- First gear of the drive that turns a robot about its foot.
- Sits on a servo motor's 16 mm shaft with a 5 mm key. The shaft is 15 mm long from its shoulder and has an M6 thread in its end.
- Drives a wheel of 76 teeth, module 1.5, 20° pressure angle, at 72 mm centres. The wheel's teeth lie 7 to 21 mm from the shaft's shoulder.
- Nothing may stand out beyond 21 mm, screw included.
- Torque 3.8 N m rated and about 10 N m at peak, at up to 3,200 rpm, reversing all day in grease.
- Play in the mesh shows at the welding torch, but the price matters too: 400 a year.

Centres of 72 mm and 76 teeth leave 2 × 72 / 1.5 − 76 = 20 teeth, 33 mm across the tips. At peak the teeth carry 10 / 0.015 = 670 N, which bends them with 670 / (14 × 1.5 × 0.32) ≈ 100 MPa. That is mild. Wear from constant reversing is the greater concern, so I use 16MnCr5, hobbed and case-hardened, with the bore ground afterwards. Grinding the teeth as well would cost too much here; instead each tooth is cut 0.075 mm thin to allow for distortion.

The bore ends 15.5 mm from the shoulder, half a millimetre past the shaft, so a washer clamps the pinion and not the shaft. The washer and a button-head M6 sink into a 21 mm recess, 5.5 mm deep, and stay inside the 21 mm. Below the tooth roots 2.6 mm remains over the keyway's corners, and in the hub 1.9 mm. A 25 mm hub sets the teeth 7 mm off the shoulder, level with the wheel.

The part in FreeCAD (millimetres):

```python
"""Motor pinion."""

import math
import FreeCAD as App
import Part
from FreeCAD import Vector

LEAD = 0.5


def polar(r, angle):
    return Vector(r * math.cos(math.radians(angle)), r * math.sin(math.radians(angle)), 0)


def broken(profile):
    """A turned profile (radius, level) or (radius, level, chamfer), with its chamfers worked in."""
    points = []
    for k, p in enumerate(profile):
        if len(p) > 2:
            for q in (profile[k - 1], profile[(k + 1) % len(profile)]):
                share = p[2] / math.dist(p[:2], q[:2])
                points.append((p[0] + (q[0] - p[0]) * share, p[1] + (q[1] - p[1]) * share))
        else:
            points.append(p)
    return points


def spun(profile):
    """The solid of a profile (radius, level) about the z axis."""
    points = [Vector(r, 0, level) for r, level in broken(profile)]
    face = Part.Face(Part.makePolygon(points + points[:1]))
    return face.revolve(Vector(0, 0, 0), Vector(0, 0, 1), 360)


MOTOR_SHAFT = 16
MOTOR_REACH = 20
MOTOR_KEY = 5
SHAFT_COLLAR = 5
PINION_TEETH = 20
SPUR_MODULE = 1.5
SPUR_WIDTH = 14
BACKLASH = 0.05  # the hob takes this share of the module off every tooth: 0.15 a pair here, of which the fits may take 0.07 and the quench 0.04


def involute(module, teeth, radius, thinner=BACKLASH):
    """Half a tooth's angle at a radius, in degrees."""
    base = module * teeth / 2 * math.cos(math.radians(20))
    roll = lambda r: math.tan(math.acos(base / r)) - math.acos(base / r)
    return math.degrees((math.pi / 2 - thinner) / teeth + roll(module * teeth / 2) - roll(max(radius, base)))


def tooth_gap(module, teeth):
    """The gap after the tooth that points along +x."""
    pitch, step = module * teeth / 2, 360 / teeth
    root, tip = pitch - 1.25 * module, pitch + module + 0.3
    start = max(pitch * math.cos(math.radians(20)), root + 0.4 * module)
    flank = [(r, involute(module, teeth, r)) for r in (start, (start + tip) / 2, tip)]
    foot = (root, flank[0][1] + math.degrees(0.2 * module / root))
    left = [polar(r, a) for r, a in (foot, *flank)]
    right = [polar(r, step - a) for r, a in (foot, *flank)]
    edges = [
        Part.LineSegment(left[0], left[1]).toShape(),
        Part.Arc(left[1], left[2], left[3]).toShape(),
        Part.LineSegment(left[3], right[3]).toShape(),
        Part.Arc(right[3], right[2], right[1]).toShape(),
        Part.LineSegment(right[1], right[0]).toShape(),
        Part.LineSegment(right[0], left[0]).toShape(),
    ]
    return Part.Face(Part.Wire(edges))


def cut_teeth(blank, module, teeth, start, end):
    gap = tooth_gap(module, teeth).translated(Vector(0, 0, start - 0.1)).extrude(Vector(0, 0, end - start + 0.2))
    return blank.cut([gap.rotated(Vector(0, 0, 0), Vector(0, 0, 1), 360 * k / teeth) for k in range(teeth)])


def tip_radius(module, teeth):
    return module * (teeth / 2 + 1)


def keyway(shaft, key):
    """Width, and the depth of a hub's keyway from the axis (DIN 6885)."""
    return key, shaft / 2 + {4: 1.8, 5: 2.3, 6: 2.8}[key]


def cut_keyway(blank, shaft, key, start, end):
    width, to = keyway(shaft, key)
    return blank.cut(Part.makeBox(to, width, end - start, Vector(0, -width / 2, start)))


PINION_SEAT = MOTOR_REACH - SHAFT_COLLAR + 0.5
PINION_END = 21


def pinion_profile(teeth):
    r = tip_radius(SPUR_MODULE, teeth)
    return [(MOTOR_SHAFT / 2, 0, LEAD), (12.5, 0, LEAD), (12.5, PINION_END - SPUR_WIDTH), (r, PINION_END - SPUR_WIDTH, LEAD), (r, PINION_END, LEAD),
            (10.5, PINION_END), (10.5, PINION_SEAT), (MOTOR_SHAFT / 2, PINION_SEAT)]


# half a tooth's turn puts the seam of the blank in a gap, so that no tooth tip is split
pinion = spun(pinion_profile(PINION_TEETH)).rotated(Vector(0, 0, 0), Vector(0, 0, 1), 180 / PINION_TEETH)
pinion = cut_keyway(pinion, MOTOR_SHAFT, MOTOR_KEY, 0, PINION_SEAT)
pinion = cut_teeth(pinion, SPUR_MODULE, PINION_TEETH, PINION_END - SPUR_WIDTH, PINION_END)

result = pinion
Part.show(result)
```
